A drifting ocean float carries a flat disk round its tube, which damps its bobbing and takes the rope that lowers it from a ship. The disk comes in two equal pieces; design one.

- It sits in a groove 166 mm in diameter and 6.4 mm wide, in a band 172 mm across whose edges are broken by 0.5 mm.
- It must go on when the float is finished: both ends of the tube are 172 mm across too.
- One drawing serves both pieces, and the joined disk is flat on both faces.
- A 10 mm slip rope passes through each piece. The whole float, 265 N, may hang on one of them, along the tube.
- Outside diameter at most 260 mm.
- Sea water and sun for four years; 30 °C on deck.
- 1440 pieces a year.

The band's lip is the only thing that holds the disk. With a bore of 166.4 mm the disk reaches 2.8 mm under it, less the 0.5 mm broken edge, so 2.3 mm. A softer plastic would twist more under the rope and roll out sooner in a jerk, so I take acetal, 6 mm thick, routed from sheet. Plain acetal chalks and turns brittle in the sun, so the sheet must be a UV-stabilised grade. Its hold at 30 °C is still to be tested.

The disk is 232 mm across, a ring nearly 33 mm wide. Each end runs 13.8 mm past the centre line and is halved to 3 mm. A second copy turned upside down fills the step, so the faces stay flat and one part serves twice. Each lap has a 4 mm hole for a threaded insert and a countersunk hole for an M3 screw, 7 mm either side of the centre line. The countersinks lie on the other face and are drilled after turning the piece over. The 12 mm rope hole is at 95 mm radius, midway between the laps.

The part in build123d (millimetres):

```python
"""Damper half. Both ends are halved; the second copy lies upside down."""

from build123d import *

DISK_D = 232
DISK_T = 6
DISK_SEAT_D = 166
DISK_PLAY = 0.4
LAP_L, LAP_SCREW_R, LAP_SCREW_Y = 14, 101, 7  # two halves, lapped and screwed
ROPE_D, ROPE_R = 12, 95  # for the slip rope that lowers the float from the ship
CLEAR = {3: 3.4, 4: 4.5, 5: 5.5, 6: 6.6}
SINK = {3: 6.8, 5: 11.3}
INSERT_D = 4
BASE_UP = (Align.CENTER, Align.CENTER, Align.MIN)


def half_section(*corners):
    """Half section of a round piece from corners (diameter, z); a third number rounds the corner, or chamfers it if negative."""
    with BuildSketch(Plane.XZ) as section:
        Polygon(*[(c[0] / 2, c[1]) for c in corners], align=None)
        for d, z, size in (c for c in corners if len(c) == 3):
            corner = section.vertices().sort_by_distance((d / 2, z, 0))[0]
            fillet(corner, size) if size > 0 else chamfer(corner, -size)
    return section.sketch


def turned(*corners):
    with BuildPart() as part:
        revolve(half_section(*corners), Axis.Z)
    return part.part


def countersunk(d, depth):
    return turned((0, 0), (SINK[d], 0), (CLEAR[d], (CLEAR[d] - SINK[d]) / 2), (CLEAR[d], -depth), (0, -depth))


bore_r = (DISK_SEAT_D + DISK_PLAY) / 2
with BuildPart() as part:
    with BuildSketch():
        Circle(DISK_D / 2)
        Circle(bore_r, mode=Mode.SUBTRACT)
        Rectangle(2 * bore_r, DISK_D, align=(Align.CENTER, Align.MAX), mode=Mode.SUBTRACT)
        with Locations((0, 0.2 - LAP_L)):
            Rectangle(DISK_D, DISK_D, align=(Align.CENTER, Align.MAX), mode=Mode.SUBTRACT)
    extrude(amount=DISK_T / 2, both=True)
    Box(DISK_D, 2 * LAP_L, DISK_T, align=BASE_UP, mode=Mode.SUBTRACT)
    with Locations([(x, LAP_SCREW_Y) for x in (-LAP_SCREW_R, LAP_SCREW_R)]):
        Hole(INSERT_D / 2)
    with Locations([Pos(x, -LAP_SCREW_Y, -DISK_T / 2) * Rot(180, 0, 0) for x in (-LAP_SCREW_R, LAP_SCREW_R)]):
        add(countersunk(3, DISK_T), mode=Mode.SUBTRACT)
    with Locations((0, ROPE_R)):
        Hole(ROPE_D / 2)

result = part.part
```
